A conveyor scale rests on four beam load cells. Each cell is held at one end on top of a short steel upright and reaches out past it. The part wanted lies between upright and cell. Datum: the upright's inner end, x along the cell, on the cell's centreline.

- The upright is an open channel, covering x = 0 to 102 and 40 mm across; one long side of it is open.
- A spacer under the cell, 31.8 mm wide, bears from x = 24.6 to 81.6.
- Two M12 bolts come up from inside the upright at x = 40.4 and 65.8.
- An M8 stop screw stands at x = 142, under the cell's free end, with a gap of 0.35 mm. It may take 1,000 N.
- The four bearing faces of a scale must end up in one plane.
- Room: 170 long, 45 wide, 15 high.
- Quantity: 800 a year.

Stiffness under the stop decides the thickness, because the gap there is only 0.35 mm. The stop stands 40 mm beyond the upright. In a plate 40 wide and 12 thick, 1,000 N bends that overhang by about 0.02 mm, at 1,000 × 40 / 960 = 42 MPa. Both are small enough.

The plate is 160 long, which leaves 18 mm beyond the stop's centre. The M12 bolts pass plain 13 mm holes, since they are tightened from the open upright. The stop has its own M8 thread through the full 12 mm, so its height is set by turning it and locked by a nut.

S235 welds to the upright. Welding pulls the base out of true, so each seat starts thicker, and all four are faced, drilled and tapped in one setting afterwards. The bearing faces are masked when the base is coated.

CAD program (CadQuery, mm):

```python
"""Cell seat."""

import cadquery as cq

SEAT_X, SEAT_L, SEAT_W, SEAT_T = 400, 160, 40, 12
CELL_HOLES = (15.8, 41.2)
CELL_BOLT_HOLE = 13
CELL_LOAD = 117.4
PIN_X = 542
CELL_X = PIN_X - CELL_LOAD

seat = (
    cq.Workplane("XY")
    .box(SEAT_L, SEAT_W, SEAT_T, centered=(False, True, False))
    .edges("|Z")
    .fillet(2)
    .faces(">Z")
    .workplane(origin=(0, 0, 0))
    .pushPoints([(CELL_X - SEAT_X + x, 0) for x in CELL_HOLES])
    .hole(CELL_BOLT_HOLE)  # the cell's bolts come from below, in the open upright
    .faces(">Z")
    .workplane(origin=(0, 0, 0))
    .pushPoints([(PIN_X - SEAT_X, 0)])
    .hole(8)  # M8 for the overload stop
)

result = seat
```
